- Carries the operator's stop button and a safety scanner beside a robot cell's loading opening.
- Datum: the opening's edge at floor level; distances run away from the opening.
- Support: the front of a steel post 80 mm deep, from 0 to 40 mm, straight up past 1,900 mm. Its corners are rounded by 10 mm, so the front is flat from 10 to 30 mm.
- Stop station: 80 x 120 mm case, centred 185 mm out and 1,200 up, with one M6 thread in its back.
- Scanner: 110 x 150 mm, 1.15 kg, centred 155 mm out and 300 up, with two M6 threads 60 mm apart, level.
- Nothing may enter the opening; rotors swing past. Up to 300 mm outward is free.
- People strike the button and brush past the edges.
- 40 a year.

The two devices sit 900 mm apart on the same side of one post, so a single tall sheet can carry both. It runs from 200 to 1,290 mm above the floor and is 235 mm wide.

The sheet overlaps the post by 35 mm, lies flat on 20 mm of it and is welded to it. It stops 5 mm short of the opening, which leaves a groove for the weld between the fold's rounding and the post's, and keeps it out of the rotors' way.

Both upright edges are folded forward by 25 mm, which stiffens the 2 mm sheet along its height. The devices stand between the folds, and the back stays flat for the post. Three 6.6 mm holes let screws in from behind, so none can be undone from the front.

Across its width the sheet alone is too weak for a struck button. A hard blow, taken as 500 N, lands 145 mm out from the post and would bend the bare sheet about the post's edge with 72.5 N m. Shared evenly over the height of 1,090 mm that makes 100 MPa, but the button sits near the top, where it is about three times as much: 300 MPa, and DC01 yields at 280 or less. So a 40 x 5 mm bar of S235 steel stands on edge behind the sheet, 1,240 mm up, from the post's side to 225 mm out, and is welded to both. The bar alone takes the blow at 54 MPa. The post's rounded corner leaves 30 mm of the bar's end to weld, and fillets with a 3 mm throat above and below hold there at 81 MPa. The bar stands out 40 mm behind the sheet, close to the edge that people brush past, so the free corner at its outer end is rounded by 10 mm and its free edges are broken by 0.3 mm.

DC01 is laser-cut and folded. The cut edges are broken by 0.3 mm, since hands and sleeves pass them. Left square, the folds' four free corners would catch them, so these are rounded by 5 mm in the blank. Paint follows welding.

The part in CadQuery (millimetres):

```python
"""Control panel. The origin is at the back of its lower edge, 240 out from the opening and 200 above the floor; x runs forward, y toward the opening, z up."""

import cadquery as cq

EDGE_BREAK = 0.3  # on every cut blank, and drawn on the panels
CLEAR = {6: 6.6}
OPENING = 2335  # from the middle to each side of the loading opening, through which a rotor of 1600 swings
WALL_T = 2
WALL_FOLD = 25
CONTROL_PANEL = dict(start=-OPENING - 240, end=-OPENING - 5, low=200, high=1290, corner=5)
STOP_BAR = dict(start=-OPENING - 225, end=-OPENING - 40, z=1240, w=40, t=5, corner=10)  # S235 flat bar behind the stop button, welded to the sheet and to the post's side
LOADING = dict(stop=(-OPENING - 185, 1200), scanner=(-OPENING - 155, 300))
SCANNER_SCREWS = ((-30, 0), (30, 0))


def make_stop_bar():
    """Carries a blow on the stop button to the post. Its free corner is rounded, and its free edges are broken."""
    b, c = STOP_BAR, CONTROL_PANEL
    outer, post = b["start"] - c["start"], b["end"] - c["start"]
    return (
        cq.Workplane("XY", origin=(-b["w"], outer, b["z"] - c["low"] - b["t"] / 2))
        .box(b["w"], post - outer, b["t"], centered=False)
        .edges("|Z and <X and <Y")
        .fillet(b["corner"])
        .edges()
        .filter(lambda e: e.Length() > 1.1 * b["t"] and e.Center().x < -1 and e.Center().y < post - 1)
        .chamfer(EDGE_BREAK)
    )


def make_control_panel():
    c = CONTROL_PANEL
    width, height = c["end"] - c["start"], c["high"] - c["low"]
    radius = 1.5 * WALL_T

    # A panel along y with its face on x = 0 and both upright edges folded toward +x
    inside = (
        cq.Workplane("XY", origin=(WALL_T, WALL_T, 0))
        .box(WALL_FOLD, width - 2 * WALL_T, height, centered=False)
        .edges("|Z and <X")
        .fillet(radius)
    )
    panel = (
        cq.Workplane("XY")
        .box(WALL_FOLD, width, height, centered=False)
        .edges("|Z and <X")
        .fillet(radius + WALL_T)
        .cut(inside)
    )
    panel = panel.edges("|Y and >X").fillet(c["corner"])  # the folds' free corners

    # The cut edges are broken on both sides
    panel = (
        panel.edges("(not |Z) or >X")
        .filter(lambda e: e.Length() > 1.1 * WALL_T)
        .chamfer(EDGE_BREAK)
    )

    scanner = LOADING["scanner"]
    places = [LOADING["stop"], *((scanner[0] + u, scanner[1] + z) for u, z in SCANNER_SCREWS)]
    holes = (
        cq.Workplane("YZ")
        .pushPoints([(u - c["start"], z - c["low"]) for u, z in places])
        .circle(CLEAR[6] / 2)
        .extrude(WALL_T, both=True)
    )
    return panel.cut(holes).union(make_stop_bar())  # welded on after folding


result = make_control_panel()
```
